This is the frame of a duct crawler, 100 a year, for dusty ducts. Datum in mm: idler axis y = 0, rear positive; duct floor z = 0; middle x = 0, left positive. The frame's underside is at z 30.

Each side takes a bearing block outside (36 spigot at y 142, z 57; four M4 screws on a 54 circle, 30° above and below horizontal) and an M8 idler axle at y 0, z 57. Two bulkheads with gaskets, 95.7 wide, fill y 91–100 and 199–208, with M3 side screws at y 94 and 205, z 45 and 70.

M4 screws from below: air block x ±21, y 41.5 and 69.5; motor plates, 32 long and 18 wide, x 21.6, y 108.3 and 128.3, and x −21.6, y 155.7 and 175.7. Tether eye underneath, M4 from above: x ±7, y 190. Tool bolt M5: y −33.

Gears of 47 diameter turn on the bearing axis. The idlers leave 109 of width. Loads: 200 N at the eye, 4.3 N m a wheel.

A bought channel, 101.6 × 50.8 × 3.2 mm, gives floor and both walls in one piece, and its square inside corners let the bulkheads stand right down on the floor. It is sawn to 248 mm, milled and powder coated. The 36 mm bores, the motor plates' grooves and the 5.4 and 8.1 mm holes are masked first, since a coat of some 0.08 mm on each face would close their fits.

An extrusion's width varies, so each bulkhead gets a seat milled 0.5 mm into both walls, 96.2 mm apart. The motor plates stand in grooves 1 mm deep and 32.05 mm long; 0.05 mm of play fixes them along the frame, and the grooves' floor, 24.8 mm below the bores' axis, fixes their height. Both set the gear mesh, the height more than the length.

The gear teeth come down to z 33.5, only 0.3 mm above the floor's top. A slot 13 mm wide and 1 mm deep across the floor opens that to about 1.2 mm.

The 36 mm bores have a 0.5 mm lead-in outside. The block screws get 5.4 mm holes for clinch nuts, since the walls are thin for a thread. At the eye, 100 N a screw presses on 4 × 3.2 mm: 8 MPa.

The model, in CadQuery:

```python
"""Chassis."""

import math
import cadquery as cq

ROLL_R = 57  # belts and tyres roll on one radius
WHEELBASE = 142
CHANNEL_W, CHANNEL_H, CHANNEL_T = 101.6, 50.8, 3.2  # 4 x 2 x 1/8 inch
CHASSIS_Z, CHASSIS_FRONT, CHASSIS_REAR, NOSE_CHAMFER = 30, -40, 208, 8
WALL_OUT = CHANNEL_W / 2
WALL_IN = WALL_OUT - CHANNEL_T
FLOOR_TOP = CHASSIS_Z + CHANNEL_T
TAB_HOLE_Y = -33  # a tool's tab slides under the floor, and can be bolted here
M3_CLEAR = 3.4
M4_CLEAR = 4.5
M5_CLEAR = 5.5
SEAT_HALF, SEAT_FLAT, SEAT_R = 48.1, 10, 6.2  # each bulkhead and its gasket stand in seats that are milled in the walls, whatever the extrusion's width
TOW_SCREW_X = 7
TOW_SCREW_Y = 190
BOX_FRONT = 91
BULKHEAD_T = 6
BULKHEAD_Y = (BOX_FRONT + BULKHEAD_T / 2, CHASSIS_REAR - BULKHEAD_T / 2)
BULKHEAD_SCREW_Z = (45, 70)
GASKET_T = 3
MOTOR_ANGLE = 118  # the left motor lies ahead of the axle and the right one behind it
MODULE = 1
PINION_TEETH = 25
GEAR_TEETH = 45
CENTRES = MODULE * (PINION_TEETH + GEAR_TEETH) / 2
MOTOR_OFF = 7
MOTOR_Z = 25.6
MOUNT_T = 5
MOUNT_R = 20
SHOE_L = 32
SHOE_W = 18
SHOE_SCREW_PITCH = 20
SHOE_SINK, SHOE_PLAY = 1, 0.05  # a groove in the floor keys the shoe, and so sets the gears' mesh
RELIEF_L, RELIEF_W, RELIEF_D = 93, 13, 1  # a slot across the floor clears the axle gears' teeth, in place and as they slide on
PILOT_D, PILOT_LEAD, BLOCK_SCREW_R, BLOCK_SCREW_ANGLES, CLINCH_NUT_HOLE = 36, 0.5, 27, (30, 150, 210, 330), 5.4
STUB_THREAD = 8
STUB_HOLE = STUB_THREAD + 0.1
POST_Y = 55.5
AIR_SCREWS = (42, 28)


def polar(r, degrees):
    return r * math.cos(math.radians(degrees)), r * math.sin(math.radians(degrees))


BLOCK_SCREWS = [polar(BLOCK_SCREW_R, a) for a in BLOCK_SCREW_ANGLES]
MOTOR_AT = polar(CENTRES + MOTOR_OFF, MOTOR_ANGLE)
SHOE_X, SHOE_Z = MOTOR_AT[0] - MOUNT_R + SHOE_L / 2, MOTOR_Z + MOUNT_T - SHOE_W / 2
SHOE_SCREWS = [(SHOE_X + end * SHOE_SCREW_PITCH / 2, SHOE_Z) for end in (-1, 1)]
SHOE_GROOVES = [(s * SHOE_Z, WHEELBASE + s * SHOE_X) for s in (1, -1)]
MOUNT_SCREWS = [(s * z, WHEELBASE + s * x) for s in (1, -1) for x, z in SHOE_SCREWS]
TOW_SCREWS = [(s * TOW_SCREW_X, TOW_SCREW_Y) for s in (1, -1)]
SEAT_Y = (BOX_FRONT + (BULKHEAD_T + GASKET_T) / 2, CHASSIS_REAR - (BULKHEAD_T + GASKET_T) / 2)
BULKHEAD_SCREWS = [(y, z) for y in BULKHEAD_Y for z in BULKHEAD_SCREW_Z]
AIR_BLOCK_SCREWS = [(sx * AIR_SCREWS[0] / 2, sy * AIR_SCREWS[1] / 2) for sx in (-1, 1) for sy in (-1, 1)]


def rounded_pockets(places, length, width, depth):
    pocket = cq.Workplane("XY").rect(length, width).extrude(depth).edges("|Z").fillet(SEAT_R).val()
    return [cq.Workplane(obj=pocket.translate(cq.Vector(x, y, z))) for x, y, z in places]


chassis = (
    cq.Workplane("XY", origin=(0, CHASSIS_FRONT, CHASSIS_Z))
    .box(CHANNEL_W, CHASSIS_REAR - CHASSIS_FRONT, CHANNEL_H, centered=(True, False, False))
    .cut(
        cq.Workplane("XY", origin=(0, CHASSIS_FRONT, FLOOR_TOP))
        .box(2 * WALL_IN, CHASSIS_REAR - CHASSIS_FRONT, CHANNEL_H, centered=(True, False, False))
    )
    .faces("<Y")
    .edges(">Z")
    .chamfer(NOSE_CHAMFER)
)

for places, d in (
    ([(WHEELBASE, ROLL_R)], PILOT_D),
    ([(0, ROLL_R)], STUB_HOLE),
    ([(WHEELBASE + y, ROLL_R + z) for y, z in BLOCK_SCREWS], CLINCH_NUT_HOLE),
    (BULKHEAD_SCREWS, M3_CLEAR),
):
    chassis = chassis.cut(cq.Workplane("YZ").pushPoints(places).circle(d / 2).extrude(WALL_OUT, both=True))
chassis = chassis.faces("<X or >X").edges(cq.selectors.RadiusNthSelector(-1)).chamfer(PILOT_LEAD)

for seat in rounded_pockets([(0, y, FLOOR_TOP) for y in SEAT_Y], 2 * SEAT_HALF, SEAT_FLAT + 2 * SEAT_R, CHANNEL_H):
    chassis = chassis.cut(seat)
for groove in rounded_pockets([(x, y, FLOOR_TOP - SHOE_SINK) for x, y in SHOE_GROOVES], SHOE_W + 2 * SEAT_R + 1, SHOE_L + SHOE_PLAY, SHOE_SINK):
    chassis = chassis.cut(groove)
chassis = chassis.cut(
    cq.Workplane("XY", origin=(0, WHEELBASE, FLOOR_TOP)).slot2D(RELIEF_L, RELIEF_W).extrude(-RELIEF_D)
)

floor = cq.Workplane("XY", origin=(0, 0, CHASSIS_Z))
chassis = chassis.cut(
    floor.pushPoints([(x, POST_Y + y) for x, y in AIR_BLOCK_SCREWS] + MOUNT_SCREWS + TOW_SCREWS)
    .circle(M4_CLEAR / 2)
    .extrude(CHANNEL_T)
).cut(
    cq.Workplane("XY", origin=(0, TAB_HOLE_Y, CHASSIS_Z)).circle(M5_CLEAR / 2).extrude(CHANNEL_T)
)

result = chassis
```
